Flat links carry the knees of a walking exoskeleton, and swing at every step. Two of these bearings, facing each other, form each link pivot.

- The link is 5.6 mm thick and 16 mm wide, with an eye reamed to 9 H7.
- It must stand 2 mm off the knee housing.
- An M5 screw from the housing, with a nut outside, clamps the pair with about 7 kN. The link must still turn freely, with about 0.1 mm of end play in all.
- Each link also carries 9 N·m that tries to tilt it on its pivot.
- Slow swinging through about 68° at most, greased, indoors: the two pivots of a link share the knee's bend of 110°.
- 160 a year.

The screw has to be tight while the link stays free, so the two bushes must meet inside the eye and carry the clamping force themselves. Each is 4.8 mm long with a flange of 1.95 mm, which leaves 2.85 mm of journal. A pair gives 5.7 mm between flanges for a 5.6 mm link: 0.1 mm of play, of which the clamping force takes only about 0.01.

The flange also sets the 2 mm stand-off. At 16 mm across it is as wide as the link, and so steadies it against tilting. The journal is 8.96 mm, a close running fit in the eye, and the bore is 5.2 mm for the screw.

Phosphor bronze runs well on steel with grease. The ends meet on about 34 mm², or 210 MPa under 7 kN, which hard-drawn bar bears. All its surfaces are round, so it is turned from bar, with a 0.3 mm chamfer to enter the eye.

The part in build123d (millimetres):

```python
"""Link bush."""

from collections import namedtuple
from build123d import *

UP = (Align.CENTER, Align.CENTER, Align.MIN)
CLOSE_PLAY = 0.04
BUSH_BORE = 5.2
FLANGE_D = 16
LEAD_IN = 0.3
LINK_T = 5.6
LINK_SEAT, LINK_GAP, LINK_END_PLAY = 9, 2, 0.05  # reamed H7; from the housing; on each side
Bush = namedtuple("Bush", "journal flange_d flange_t length bore mouth edge", defaults=(BUSH_BORE, 0, 0))  # mouth, edge: chamfers in the bore and on the flange
LINK_BUSH = Bush(LINK_SEAT - CLOSE_PLAY, FLANGE_D, LINK_GAP - LINK_END_PLAY, LINK_GAP + LINK_T / 2)


def rims(turned_piece, z):
    """Its round edges at that height, from the axis outward."""
    return turned_piece.edges().filter_by(GeomType.CIRCLE).filter_by_position(Axis.Z, z - 0.01, z + 0.01).sort_by(SortBy.RADIUS)


size = LINK_BUSH

with BuildPart() as bush:
    Cylinder(size.journal / 2, size.length, align=UP)
    chamfer(bush.edges().sort_by(Axis.Z)[-1], LEAD_IN)
    Cylinder(size.flange_d / 2, size.flange_t, align=UP)
    if size.edge:
        chamfer(rims(bush, size.flange_t)[-1], size.edge)
    Cylinder(size.bore / 2, size.length, align=UP, mode=Mode.SUBTRACT)
    if size.mouth:
        chamfer(rims(bush, 0)[0], size.mouth)

result = bush.part
```
